- Carries the front swivel wheel of a robot vacuum, and helps the nose over low sills.
- Datum: swivel axis, floor level.
- Above: a round well about 41 mm across, with its roof at z = 29 and its lower edge at z = 10. A 4.02 mm steel stem stands on the swivel axis; its head, 6.8 mm across, bears upward at z = 22.
- Wheel: 19.7 mm across and 12 mm wide over its hub, on a 2 mm pin 18 mm long, at z = 10. It must trail behind the swivel axis by 6 mm.
- The fork turns endlessly; about 4 N rests on the wheel.
- It meets sills while the robot drives on, among hair and grit.
- 60,000 a year.

A sill strikes this part before the wheel can climb, so it needs a tough, slippery plastic: PA6, injection moulded.

The body is a shallow dome. Its rim, 38.8 mm across, lies at z = 12.6, which is 2.6 mm inside the well, so hair meets a narrow gap instead of an open fork.

Two cheeks hang from the dome, one on each side of the wheel. Ahead of the wheel they slope up at 26° from z = 4 to the rim, and lift the nose over a sill until the wheel meets it. They are 2.3 mm thick at the axle and leave about 0.4 mm on each side of the hub.

The axle's holes are 1.94 mm and the stem's is 3.95, so both steel parts are pressed in. Two slides form the axle's holes.

The part in build123d (millimetres):

```python
"""Caster fork."""

import math
from functools import cache
from build123d import *

DRAFT = 0.6  # degrees, on the cheeks and the stem's boss
CASTER_TRAIL = 6
CASTER_R = 10
CASTER_ROOF = 29


def tan(angle):
    return math.tan(math.radians(angle))


def corners(points):
    """A polygon, anticlockwise; a third number rounds that corner."""
    def outline(grow=0):
        at, runs = [Vector(*p[:2]) for p in points], []
        for k, p in enumerate(points):
            a, b = (at[k] - at[k - 1]).normalized(), (at[(k + 1) % len(at)] - at[k]).normalized()
            turn = math.atan2(a.cross(b).Z, a.dot(b))
            tip = at[k] + Vector(a.Y + b.Y, -a.X - b.X) * (grow / (1 + a.dot(b)))
            r = max(p[2] + math.copysign(1, turn) * grow, 0.3) if len(p) > 2 and p[2] else 0
            leg = r * math.tan(abs(turn) / 2)
            runs.append((tip - a * leg, tip + (b - a).normalized() * r * (1 / math.cos(turn / 2) - 1), tip + b * leg) if r else (tip,))
        edges = []
        for run, following in zip(runs, runs[1:] + runs[:1]):
            edges += [Edge.make_three_point_arc(*run)] if len(run) > 1 else []
            edges.append(Edge.make_line(run[-1], following[0]))
        return Wire(edges)
    return outline


def rect(x0, x1, y0, y1, r=0):
    (x0, x1), (y0, y1) = sorted((x0, x1)), sorted((y0, y1))
    return corners([(x0, y0, r), (x1, y0, r), (x1, y1, r), (x0, y1, r)])


def disc(x, y, d):
    return lambda grow=0: Wire.make_circle(d / 2 + grow, Plane((x, y, 0)))


def prism(outline, z0, z1, grow=0, draft=DRAFT):
    """The outline extruded from z0 to z1; it narrows on the way by the draft."""
    first = Pos(0, 0, z0) * outline(grow)
    if not draft:
        return Solid.extrude(Face(first), (0, 0, z1 - z0))
    return Solid.make_loft([first, Pos(0, 0, z1) * outline(grow - abs(z1 - z0) * tan(draft))], ruled=True)


def along_x(outline, x0, x1, grow=0, draft=0):
    """An outline in y and z, extruded along x."""
    return Plane.YZ * prism(outline, x0, x1, grow, draft)


def rod(at, d, z0, z1):
    return Solid.make_cylinder(d / 2, abs(z1 - z0), Plane((*at, min(z0, z1))))


def post(at, d, z0, z1):
    """A round boss or cored hole, d across at its tip z1, and wider toward its root z0."""
    radii = (d / 2 + abs(z1 - z0) * tan(DRAFT), d / 2)[::1 if z1 > z0 else -1]
    return Solid.make_cone(*radii, abs(z1 - z0), Plane((*at, min(z0, z1))))


def turned(profile, at=(0, 0), start=0, end=360):
    """A profile of (r, z) revolved about an upright axis."""
    return Pos(*at) * Rot(0, 0, start) * Solid.revolve(Face(Plane.XZ * corners(profile)()), end - start, Axis.Z)


def both(shape):
    return [shape, shape.mirror(Plane.YZ)]


def join(*shapes):
    add(list(shapes))


def cut(*shapes):
    add(list(shapes), mode=Mode.SUBTRACT)


CASTER_BORE, FORK_RIM, FORK_SKID = 1.94, 12.6, 4  # the axle is pressed in


@cache
def make_caster_fork():
    y = -CASTER_TRAIL
    with BuildPart() as fork:
        join(turned([(0, FORK_RIM), (19.4, FORK_RIM), (15, 24, 2.5), (0, 24)]), post((0, 0), 8, 23, CASTER_ROOF - 0.1))
        cut(turned([(0, FORK_RIM - 1), (18, FORK_RIM - 1), (13.6, 22, 1), (0, 22)]), rod((0, 0), 3.95, 20, 30))
        # the rim lies in the well; two cheeks slope down from it, and lift the robot over a sill until the wheel meets it
        skid = along_x(corners([(-18, FORK_RIM + 0.2), (y - 4, FORK_SKID, 4), (y + 6, FORK_SKID, 4), (18, FORK_RIM + 0.2), (18, 24), (-18, 24)]), 0, 12)
        join(*both(prism(rect(6.3, 8.9, -20, 20), 23, FORK_SKID - 1) & skid & turned([(0, 0), (18.4, 0), (18.6, FORK_RIM + 0.6), (14.2, 23), (0, 23)])))
        cut(along_x(disc(y, CASTER_R, CASTER_BORE), -20, 20))
    return fork.part


result = make_caster_fork()
```
